This part carries the current in a jumper that links two neighbouring screw terminals. Datum: x = 0 at the front of the insulation's upper side, z = 0 under the conductor there, y = 0 midway between the terminals.

- Entries at y = ±4.1 mm, clear 3.1 × 3.6 mm or 4.0 × 4.3 mm.
- They slope up 15° going forward. The straight run into them starts at x = 6.8, z = 0.1 mm; the cage mouths are 3 mm further on.
- Conductor inside each cage: 7 to 13 mm.
- A moulded grip fills x = −10.1 to −3.4, z = −1.4 to 2.9 mm, 14.5 mm wide. Leave 1 mm of it round the metal, and give it an edge to pull on.
- From the grip a sleeve 5.2 mm wide, z = −1.0 to 2.5 mm, runs forward round each side's conductor to x = 0; under the conductor a tongue goes on to x = 3.6 mm.
- Pull: 60 N parallel to the entries, 3.4 mm above the clamped length's middle, shared by both sides.
- 32 A with at most 0.25 W lost; 0.48 kA for 1 s.
- 500,000 a year.

Low loss calls for copper, and a single piece avoids joints. At this volume a progressive die cuts, coins and bends it from 1.5 mm ETP strip, and tinning follows.

The tips are 2 mm wide to enter the smaller cage. Outside it nothing limits the width so tightly, so the roots grow to 3.6 mm and the spine to 4.5 mm. That holds the loss to about 0.21 W at 20 °C. The spine's front edge, between the prongs, takes the grip's pull.

Each tip bears 30 N at 3.4 mm, or 102 N·mm. On a 2 × 1.44 mm section at a groove that makes about 158 MPa with the direct pull, so the strip must be hard-rolled to at least 300 MPa proof stress.

The 15° bend has an inner radius of one thickness. Shallow V-grooves, staggered between the faces, give the clamps lands that bite. Rounded noses ease entry.

The model, in build123d:

```python
"""Comb."""

from build123d import *

PITCH = 8.2
POLE_Y = (-PITCH / 2, PITCH / 2)
STRIP = 1.5
ROOT_W = 3.6
ROOT_L = 6  # from the sleeve to the bend
BEND = 15
BEND_R = 1.5
BLADE_L = 11.3  # from the bend to the nose
TIP_W = 2  # enters cages of IEC 60947-1 gauge A4 (4 mm2, 3.1 x 3.6) and A5 (6 mm2, 4 x 4.3)
SHOULDER_AT = 2.6  # from the bend
SHOULDER_L = 0.7
CORNER_R = 0.75
NOSE_R = 0.9
GROOVES = 9  # on top; those underneath lie midway between them
GROOVE_AT = 2.3  # from the bend
GROOVE_PITCH = 1
GROOVE_W = 0.15
GROOVE_DEPTH = 0.06
CREASE_X = ROOT_L - GROOVE_W  # a like groove across each root, where the bend begins
SPINE_L = 4.5
CROTCH_R = 1
COMB_W = PITCH + ROOT_W
SERRATION = [(GROOVE_AT + k * GROOVE_PITCH / 2, 0 if k % 2 else STRIP) for k in range(2 * GROOVES - 1)]
GRIP_L = 6.7
SLEEVE_L = 3.4
GRIP_X = -SLEEVE_L - GRIP_L / 2
BEND_AXIS = Axis((ROOT_L, 0, STRIP + BEND_R), (0, -1, 0))
BLADE_PLANE = Plane(Pos(BEND_AXIS.position) * Rot(Y=-BEND) * Pos(Z=-STRIP - BEND_R))


def blade_outline():
    """One prong beyond its bend, as it is cut in the flat: shoulders, tip and nose."""
    side = [(0, ROOT_W / 2), (SHOULDER_AT, ROOT_W / 2), (SHOULDER_AT + SHOULDER_L, TIP_W / 2), (BLADE_L, TIP_W / 2)]
    with BuildSketch() as outline:
        Polygon(*[(x, -y) for x, y in side], *side[::-1], align=None)
        _, shoulders, necks, _ = vertices().group_by(Axis.X)
        fillet(shoulders + necks, CORNER_R)
        fillet(vertices().group_by(Axis.X)[-1], NOSE_R)
    return outline.sketch


with BuildPart() as comb:
    # Spine and roots
    with BuildSketch():
        with Locations((GRIP_X, 0)):
            Rectangle(SPINE_L, COMB_W)
        with Locations([(GRIP_X, y) for y in POLE_Y]):
            Rectangle(ROOT_L - GRIP_X, ROOT_W, align=(Align.MIN, Align.CENTER))
        fillet(vertices().group_by(Axis.X)[1], CROTCH_R)
        fillet(vertices().group_by(Axis.X)[0], CORNER_R)
    extrude(amount=STRIP)

    # Bends and blades
    revolve(comb.faces().group_by(Axis.X)[-1], BEND_AXIS, BEND)
    with BuildSketch(BLADE_PLANE):
        with Locations([(0, y) for y in POLE_Y]):
            add(blade_outline())
    extrude(amount=STRIP)

    # Coined V-grooves
    grooves = [BLADE_PLANE.location * Pos(along, 0, z) for along, z in SERRATION] + [Pos(CREASE_X, 0, STRIP)]
    with BuildSketch(*[place * Plane.XZ.location for place in grooves]):
        Polygon((-GROOVE_W / 2, 0), (0, -GROOVE_DEPTH), (GROOVE_W / 2, 0), (0, GROOVE_DEPTH), align=None)
    extrude(amount=PITCH, both=True, mode=Mode.SUBTRACT)

result = comb.part
```
